Please design the lower holder for the tail fin of a towed underwater vehicle. Two are used, one on each side of the fin, so four a year.

Measure from the aft face of the vehicle's stern post, and up from the keel's underside.

- The post's face is a 316 flange, 45 mm wide and upright.
- The fin is a plastic plate 15 mm thick, on the centre plane. Its front edge is 5 mm aft of the post, and its lower edge is 250 mm up.
- Its four holes take M8 bolts: 30 and 118 mm aft, at heights of 274 and 362 mm.
- Another plate on the post reaches up to 222 mm.

The water pushes this part of the fin sideways with 0.3 kN, centred 200 mm aft of the post. Assume that one holder may take it alone. Seawater, and knocks on deck.

The load is a sideways bend at the post: 300 N × 200 mm = 60 N m. A plate 120 mm high and 6 mm thick has a modulus of 720 mm³, so one alone sees 83 MPa. At 3 mm it would see 333 MPa and yield.

316 steel matches the post and can be welded to it. A flat plate with four holes is laser cut and tumbled, with no bend needed.

The front edge is straight and welds to the flange. With the fin between them, the pair's outer faces are 27 mm apart, which leaves 9 mm of flange beside each for the weld.

The plate is 135 mm long and 120 mm high. That puts 16 to 17 mm of metal from the hole centres to the nearest free edges, and keeps its lower edge at 258 mm, within the fin and above the neighbouring plate. The holes are 9 mm. The aft corners have a 4 mm radius and the welded ones 2 mm.

The part in FreeCAD (millimetres):

```python
"""Post bracket.

x runs aft from the post's face, y up from the plate's lower edge, which lies 258 mm above the keel's underside.
"""

import FreeCAD as App
import Part
from FreeCAD import Vector

BRACKET_T = 6
POST_BRACKET_L = 135
POST_BRACKET_H = 120
POST_BRACKET_HOLES = [(y, z) for y in (30, 118) for z in (16, 104)]
CLEAR = {3: 3.4, 4: 4.5, 5: 5.5, 6: 6.6, 8: 9, 10: 11, 12: 13.5, 16: 17}


def upright_edges(shape, x):
    """The plate's corner edges at x."""
    return [e for e in shape.Edges
            if abs(e.CenterOfMass.x - x) < 0.01 and e.BoundBox.ZLength > BRACKET_T / 2]


thickness = BRACKET_T
holes = [(*at, CLEAR[8]) for at in POST_BRACKET_HOLES]

part = Part.makeBox(POST_BRACKET_L, POST_BRACKET_H, thickness)
part = part.makeFillet(2, upright_edges(part, 0))
part = part.makeFillet(4, upright_edges(part, POST_BRACKET_L))
for x, y, diameter in holes:
    part = part.cut(Part.makeCylinder(diameter / 2, thickness + 2, Vector(x, y, -1)))

result = part
Part.show(result)
```
